- Lines the hole where a starter rope leaves a chainsaw's cover, and is the stop on which the pull grip lands.
- Rope: 4 mm braided polyester, pulled with up to 300 N. Inside the cover it swings up to about 10° off the hole's axis; outside it follows the user's hand.
- Datum: the floor of a round socket in the cover, 13.2 mm across. The floor is 2 mm thick, and its inner face leans by 2°.
- The hole is 8.7 mm across at the datum and narrows inward by 6° a side. It is powder-coated.
- The grip's flat foot, 12.8 mm across, lands in the socket under spring force after each pull.
- Both sides can be reached during assembly.
- Grit, wet, -30 to 70 °C.
- 50,000 needed each year.

A rope under 300 N that comes in 10° off the axis presses sideways with 2 × 300 × sin 5° = 52 N, and one that the hand pulls out at 30° to the axis with 2 × 300 × sin 15° = 155 N, pull after pull. It needs a smooth, rounded metal throat. Brass C260 doesn't rust and is ductile enough to be cold-formed as an eyelet and then flared in place.

The bore is 5.2 mm, 1.2 mm wider than the rope. Its mouth is rounded by 1.5 mm and its inner end by 1.2 mm, so the rope meets no edge on either side. The shank's taper matches the hole's 6° and is slightly smaller, which leaves room for the coating.

The head is 11.5 mm across and 1.2 mm thick: it fits in the socket and gives the grip a flat landing. The 8 mm tail is flared to 10 mm against the leaning inner wall and locks the bush without another piece.

CAD program (OpenSCAD, mm):

```openscad
// Rope bush. An eyelet whose taper seats in the cover's coated hole; its straight tail is flared tight onto the leaning wall. Its seat is the origin.

$fn = 96;

wall_draft = 2;
socket_floor = 2;
socket_draft = 6;
bush_d = 8;
bush_bore = 5.2;
bush_head_d = 11.5;
bush_lip = 1.2;
throat_round = 1.5;
flare_d = 10;
flare_h = 1.2;
taper_l = socket_floor + 0.5;

flared = true;

shank = bush_d / 2;
head = bush_head_d / 2;
straight_l = flare_h * (pow(flare_d, 2) - pow(bush_bore, 2)) / (pow(bush_d, 2) - pow(bush_bore, 2)) - 0.3;
end = -socket_floor - (flared ? flare_h : straight_l);

head_round = 0.3;
flare_round = 0.5;
eps = 0.01;

function arc(centre, r, from, to, steps = 24) =
    [for (i = [0:steps])
        let (a = from + (to - from) * i / steps)
        centre + r * [cos(a), sin(a)]];

module body() {
    rotate_extrude()
        polygon(concat(
            [
                [0, end],
                [shank, end],
                [shank, -taper_l],
                [shank + taper_l * tan(socket_draft), 0],
                [head, 0]
            ],
            arc([head - head_round, bush_lip - head_round], head_round, 0, 90),
            [[0, bush_lip]]
        ));
}

module wall() {
    translate([0, 0, -socket_floor])
        rotate([wall_draft, 0, 0])
            translate([-flare_d, -flare_d, 0])
                cube([2 * flare_d, 2 * flare_d, 3 * flare_h]);
}

module flare() {
    difference() {
        rotate_extrude()
            polygon(concat(
                [[0, end]],
                arc([flare_d / 2 - flare_round, end + flare_round], flare_round, 270, 360),
                [[flare_d / 2, end + 2 * flare_h], [0, end + 2 * flare_h]]
            ));
        wall();
    }
}

// Bore with its rounded mouths
module bore() {
    r = bush_bore / 2;
    tail_round = flared ? flare_h : 0;
    rotate_extrude()
        polygon(concat(
            [[0, end - eps], [r + tail_round, end - eps]],
            flared ? arc([r + flare_h, end + flare_h], flare_h, 270, 180) : [],
            arc([r + throat_round, bush_lip - throat_round], throat_round, 180, 90),
            [[r + throat_round, bush_lip + eps], [0, bush_lip + eps]]
        ));
}

difference() {
    union() {
        body();
        if (flared) flare();
    }
    bore();
}
```
